At each corner of a washing line an upright joins the base rail to the end rail that carries a cross belt. Both rails are 50 mm wide, and the end rail's underside lies 680 mm above the base rail's top. A removable 2 mm end panel is held to the upright's outward face by three M5 screws, on its centreline at 110, 380 and 650 mm above the base rail. With both ends closed by the rails, nobody can reach inside. It carries up to about 300 N, half of it the panel's weight, is hosed down daily, and is needed 12 times a year.

The panel's screws choose the wall, not the load. A loose nut cannot be held inside a closed tube. A rivet nut could be set from outside, even in a 2 mm wall, but its flange would hold the panel off, and it can spin when a stainless screw seizes. So the thread is cut in the tube itself. A 5 mm wall gives M5 six turns; a 2 mm wall would give two and a half, too few for a panel that comes off for service.

So the leg is a 50 x 50 x 5 mm box tube of stainless steel 304, sawn to 680 mm, with three M5 threads through one wall only. Its 50 mm width lies flush with both rails, and the welds on the outward face are dressed flush, so the panel sits flat. Along its two sides the leg stands over the rails' rounded edges, so the welds there fill a flare groove, open by up to 6 mm at the base rail and 4 mm at the end rail.

The part in FreeCAD (millimetres):

```python
"""Corner leg, along z about its middle: the base rail's top is at z = -340, and the outward face looks toward +x."""

import FreeCAD as App
import Part
from FreeCAD import Vector

CORNER_TUBE = (50, 50, 5)  # thick enough to tap
END_TUBE = (50, 30, 2)
BED_Z = 290
BELT_Z = 1075
BELT_BAR = (6, 66)
SOLE_T = 6
BELT_BAR_TOP = BELT_Z - 3
END_RAIL_Z = BELT_BAR_TOP - BELT_BAR[1] - SOLE_T
END_SCREWS_Z = (400, 670, 940)


def rounded_bar(w, h, length, radius):
    """Solid bar along z, about its middle, with its long edges rounded."""
    bar = Part.makeBox(w, h, length, Vector(-w / 2, -h / 2, -length / 2))
    return bar.makeFillet(radius, [e for e in bar.Edges if e.BoundBox.ZLength > length / 2])


def tube(section, length):
    """Sawn box tube along z, about its middle."""
    w, h, wall = section
    outside = rounded_bar(w, h, length, 2 * wall)
    inside = rounded_bar(w - 2 * wall, h - 2 * wall, length, wall)
    return outside.cut(inside)


length = END_RAIL_Z - END_TUBE[1] - BED_Z
part = tube(CORNER_TUBE, length)
for z in END_SCREWS_Z:
    part = part.cut(Part.makeCylinder(5 / 2, 26 - 19, Vector(19, 0, z - BED_Z - length / 2), Vector(1, 0, 0)))

result = part
Part.show(result)
```
